This pink cover closes the right side of a toy robot's white head and carries a round hub like a headphone, which a child can grip and pull with 90 N. From the head's centre, with x to the robot's left, y up and z forward, its conical seat passes at x = −19.5 through an outline from y = −20.9 to 17.9 and z = −13.8 to 20, and narrows inward to a point at x = 20; the head's surface bulges to x = −24.8 and its wall is 1.4 mm thick. Two pins of the rear shell, 2 mm across, stand 2.6 mm forward from the plane z = 0 at x = −14.8, y = 12.8 and at x = −16.2, y = −11, and 50,000 covers are wanted a year. The rear shell is ABS. Its pins stand on posts 3 mm across, the upper one free for about 12 mm behind z = 0 and the lower for 8 mm. Beside them, at x = −11, y = 17.8 and at x = −12.2, y = −16.8, the shell has screw wells 5.7 mm across that reach at least to z = 0.

Pulling on the hub should load more than a glue line, so the cover has two eyes that slip over the pins from the front and are then cemented. Each has a 2.1 mm bore and tapers inward, so that beside the bore it is 1.34 mm thick with a 1.12 mm rim. The lower eye is nearer the hub and takes 90 × 12.8 / 23.8 = 48 N on two rim sections: 48 / (2 × 1.12 × 1.34) = 16 MPa, which ABS carries.

The posts behind the pins do not hold alone. The upper one takes the other 42 N about 12.7 mm from its root, where it is 3.3 mm across: 42 × 12.7 / 3.5 = 150 MPa. The lower one sees 48 × 8.9 / 3.3 = 130 MPa, and ABS breaks in bending at about 65 MPa. Before the head is made, its rear shell needs a web 3 mm thick from each post to the screw well beside it, up to z = 0. The shell still lacks these webs, and its designer is asked for them; the cover's eyes lie in front of that plane and clear the webs. Post, web and well then bend as one, with a section modulus of about 19 mm³. The upper three see 42 × 12.7 / 19 = 28 MPa. The lower three bend from the shell's wall, about 15 mm behind the pull, and see 48 × 15 / 19 = 38 MPa. The lower pin's root still sees 48 × 0.75 / 0.785 = 46 MPa, which leaves little, so the first mouldings must bear the 90 N pull.

It is moulded in pink ABS, so its colour does not wear off and it bonds to the pins. The bores lie across the mould's opening, so one slide forms them.

The edge follows the conical seat about 0.1 mm inside it. The shell stands 0.25 mm over the head and is about 1.65 mm thick, with armour relief rising to 0.8 mm. The hub reaches 27.9 mm from the head's middle and is hollow behind, leaving a 1.9 mm end wall, to limit sink. A notch with a pad, four rivets and three dimples are decoration.

The part in build123d (millimetres):

```python
"""Right ear."""

from functools import cache
from math import comb, radians, sin, tan
from build123d import *

ANKLE_HEIGHT = 17
DRAFT = 1.5
PLAY = 0.1  # an eye's bore is so much wider than its pin
HEAD_HALF, HEAD_WALL = 24.8, 1.4
HEAD_FRONT, HEAD_TOP, HEAD_BOTTOM = (23.5, 2.6), (24, 2.15), (26.8, 2.55)
HEAD_BACK = (23, 2.3)
HEAD_FULLNESS = (2.2, 2, 2.2, 3)  # side outline: brow, crown, nape, chin
EAR_X, EAR_APEX, EAR_INNER_X = 19.5, -20, 12  # the seat is a cone through the outline at EAR_X
EAR_FRONT = [(0, 17.9), (9.3, 15.4), (15.6, 8.8), (17.7, 2), (18.5, -4.4), (19.6, -10.5), (20, -16), (18.5, -19), (14.5, -20.1), (8.5, -20.6), (0, -20.9)]
EAR_BACK = [(0, -20.9), (-6.5, -18.6), (-11.5, -11), (-13.8, 0), (-11.5, 9.5), (-6.5, 15.8), (0, 17.9)]
EAR_PROUD, ARMOUR_PROUD, PANEL_SUNK = 0.25, 0.8, 0.15
ARMOUR = [(0, 15.4), (7.4, 14), (11.4, 11.9), (13.4, 9.3), (11.3, 7.2), (12.8, 0.8), (12.4, -5.2), (16.4, -9.7), (15, -13.9),
          (10.8, -16.6), (0, -18), (-5, -15.5), (-9.4, -8.5), (-10.6, 0), (-8.8, 8), (-5.2, 13.4)]
EAR_PANEL = [(13.7, 8.2), (12.2, 6.9), (13.5, 0.8), (13.2, -4.8), (16.4, -8.4), (16.4, -4), (15.8, 2.8)]
EAR_DIMPLES = [(7.6, 12.4), (9, 11), (10.1, 9.5)]
EAR_RIVETS = [(13.3, 6.4), (13.8, 5), (14.3, 3.6), (14.6, 2.1)]
HUB = [(22.5, 0), (22.5, 8.8), (25.2, 8.3), (26.7, 7), (27.2, 6.2), (27.5, 4.4), (27.2, 4), (27.7, 3.4), (27.9, 0)]  # X, radius
HUB_CORE = [(20.5, 0), (20.5, 6.7), (24.4, 6.3), (26, 4.6), (26, 0)]
HUB_NOTCH = [(24.9, 7.6), (26.2, 6.7), (27.4, 6.4)]  # X, radius: the floor of a notch in the front of the hub
HUB_NOTCH_SPAN, HUB_PAD_SPAN, HUB_PAD_PROUD = (-18, 50), (-6, 38), 0.5  # degrees from the front; a pad stands in the notch
EAR_PINS = [(14.8, 12.8), (16.2, -11)]
EAR_PIN_D = 2
EYE_T, EYE_RIM = 1.5, 1.2
ADD, CUT, KEEP = Mode.ADD, Mode.SUBTRACT, Mode.INTERSECT
FAR = 40


def slope(angle):
    return tan(radians(angle))


class Pin(BasePartObject):
    """A round along Z, d across at start; it narrows toward end by the draft, or widens if that is negative."""

    def __init__(self, d, start, end, draft=DRAFT, mode=ADD):
        length = abs(end - start)
        foot = Plane((0, 0, start), x_dir=(0.6, 0.8, 0), z_dir=(0, 0, end - start))
        tip = d / 2 - length * slope(draft)
        super().__init__(Solid.make_cone(d / 2, tip, length, foot) if draft else Solid.make_cylinder(tip, length, foot), mode=mode)


def outline(points, corner=0):
    with BuildSketch() as shape:
        with BuildLine():
            Polyline(*points, close=True)
        make_face()
        if corner:
            fillet(shape.vertices(), corner)
    return shape.sketch


def prism(shape, start, end, plane=Plane.XY):
    with BuildPart() as solid:
        with BuildSketch(plane.offset(start)):
            add(shape)
        extrude(amount=end - start, dir=plane.z_dir)
    return solid.part


def within(body, zone, soft=0, side=1, ease=fillet):
    """What lies in a zone of a body; soft would ease the rim that the zone cuts, but it is 0 throughout this part, so ANKLE_HEIGHT has no effect."""
    with BuildPart() as solid:
        add(zone)
        add(body, mode=KEEP)
        if soft:
            ease(solid.edges(Select.NEW).filter_by(lambda edge: side * (edge @ 0.5).Z > 0 and (edge @ 0.5).Y > -ANKLE_HEIGHT), soft)
    return solid.part


def patch(body, shape, start=-1, end=FAR, plane=Plane.XY, soft=0, ease=fillet):
    """What an outline stamps out of a body: raised panels are patches of a slightly larger skin."""
    return within(body, prism(shape, start, end, plane), soft, end - start, ease)


def turned(points, axis=Axis.Y, plane=Plane.XY):
    with BuildPart() as solid:
        with BuildSketch(plane):
            add(outline(points))
        revolve(axis=axis)
    return solid.part


def quarter_poles(fullness):
    """The Bezier poles of a quarter oval from (1, 0) to (0, 1). Fullness 2 is an ellipse, 6 nearly a square."""
    f = (2 ** (-1 / fullness) - 2 ** -0.5) / 0.196
    handle, corner = 0.414 + 0.45 * f, 0.776 + 0.224 * f
    return [(1, 0), (1, handle), (corner, corner), (handle, 1), (0, 1)]


def quarter(fullness, steps):
    weights = [[comb(4, i) * (k / steps) ** i * (1 - k / steps) ** (4 - i) for i in range(5)] for k in range(steps + 1)]
    return [tuple(sum(w * pole[axis] for w, pole in zip(row, quarter_poles(fullness))) for axis in (0, 1)) for row in weights]


def oval(plane, right, up, left, down, fullness):
    """A smooth section on a plane: its reach four ways, and the fullness of its four quarters."""
    halves = []
    for a, v, b, first, second in ((right, up, -left, *fullness[:2]), (-left, -down, right, *fullness[2:])):
        points = [(a * p, v * q) for p, q in quarter(first, 5)] + [(b * p, v * q) for p, q in quarter(second, 5)[-2::-1]]
        ways = [plane.y_dir * v * 0.34, plane.y_dir * -v * 0.34]
        halves.append(Edge.make_spline([plane.from_local_coords(p) for p in points], ways, parameters=list(range(11)), scale=False))
    return Wire(halves)


@cache
def head_skin(proud=0):
    """The head's surface, lofted from ear to ear, or one that lies so much outside it."""
    sections = []
    for k in range(-8, 9):
        x = sin(radians(10.5 * abs(k))) ** 0.9
        front, top, back, bottom = ((reach + proud) * (1 - x ** n) ** (1 / n) for reach, n in (HEAD_FRONT, HEAD_TOP, HEAD_BACK, HEAD_BOTTOM))
        plane = Plane(((HEAD_HALF + proud) * (x if k > 0 else -x), 0, 0), x_dir=(0, 0, 1), z_dir=(-1, 0, 0))
        sections.append(oval(plane, front, top, back, bottom, HEAD_FULLNESS))
    return Solid.make_loft(sections)


def head_layer(outer, inner, shape, start=1, end=FAR, plane=Plane.XY):
    """A curved panel between two skins of the head."""
    with BuildPart() as layer:
        add(patch(head_skin(outer), shape, start, end, plane))
        add(head_skin(inner), mode=CUT)
    return layer.part


EAR_PLANE = Plane((0, 0, 0), x_dir=(0, 0, 1), z_dir=(-1, 0, 0))  # outlines as (Z, Y); the left ear lies behind it


@cache
def ear_cone(side, size=1):
    """The conical seat of an ear."""
    sections = []
    for x in (EAR_INNER_X, FAR):
        f = size * (x - EAR_APEX) / (EAR_X - EAR_APEX)
        sections.append(Wire([Edge.make_spline([Vector(side * x, f * y, f * z) for z, y in points], [Vector(0, 0, way), Vector(0, 0, -way)], scale=False)
                              for points, way in ((EAR_FRONT, 1), (EAR_BACK, -1))]))
    return Solid.make_loft(sections, ruled=True)


EYE_BORE = EAR_PIN_D + PLAY


def hub_sector(span, proud=0):
    """What lies outside the floor of the hub's notch, between two angles."""
    edge = [(x, r + proud) for x, r in HUB_NOTCH]
    with BuildPart() as sector:
        with BuildSketch(Plane.XZ.rotated((-span[1], 0, 0))):
            add(outline([*edge, (edge[-1][0], 10), (edge[0][0], 10)]))
        revolve(axis=Axis.X, revolution_arc=span[1] - span[0])
    return sector.part


@cache
def make_left_ear():
    with BuildPart() as eyes:
        for x, y in EAR_PINS:
            for reach, thin in ((x - EYE_BORE / 2 - EYE_RIM, 0.1), (HEAD_HALF, 0)):
                with BuildSketch(EAR_PLANE.offset(-reach)), Locations((EYE_T / 2, y)):
                    Rectangle(EYE_T - 2 * thin, EYE_BORE + 2 * EYE_RIM - 2 * thin)
            loft(ruled=True)
        add(head_skin(-0.7), mode=KEEP)
    with BuildPart() as panel:
        add(prism(outline(EAR_PANEL, 0.3), -FAR, -EAR_INNER_X, EAR_PLANE))
        add(head_skin(-PANEL_SUNK), mode=CUT)
    with BuildPart() as hub:
        add(turned(HUB, Axis.X, Plane.XY.rotated((-50, 0, 0))))
        add(hub_sector(HUB_NOTCH_SPAN, HUB_PAD_PROUD), mode=CUT)
        for span in zip(HUB_NOTCH_SPAN, HUB_PAD_SPAN):
            add(hub_sector(sorted(span)), mode=CUT)
    with BuildPart() as ear:
        add(head_skin(EAR_PROUD))
        add(ear_cone(1, 0.995), mode=KEEP)
        add(patch(head_skin(ARMOUR_PROUD), outline(ARMOUR, 0.8), -FAR, -EAR_INNER_X - 1, EAR_PLANE))
        add(panel.part, mode=CUT)
        add(hub.part)
        add(head_skin(-HEAD_WALL), mode=CUT)
        add(turned(HUB_CORE, Axis.X, Plane.XY.rotated((-50, 0, 0))), mode=CUT)
        add(eyes.part)
        with Locations(*EAR_PINS):
            Pin(EYE_BORE, -1, EYE_T + 1, 0, mode=CUT)
        with BuildSketch(mode=Mode.PRIVATE) as dimples, Locations(*EAR_DIMPLES):
            Circle(0.6)
        with BuildPart(mode=CUT):
            add(prism(dimples.sketch, -FAR, -EAR_INNER_X, EAR_PLANE))
            add(head_skin(ARMOUR_PROUD - 0.4), mode=CUT)
        with BuildSketch(mode=Mode.PRIVATE) as rivets, Locations(*EAR_RIVETS):
            Circle(0.4)
        add(head_layer(EAR_PROUD - 0.1, -0.7, rivets.sketch, -FAR, -EAR_INNER_X, EAR_PLANE))
    return ear.part


result = mirror(make_left_ear(), Plane.YZ)
```
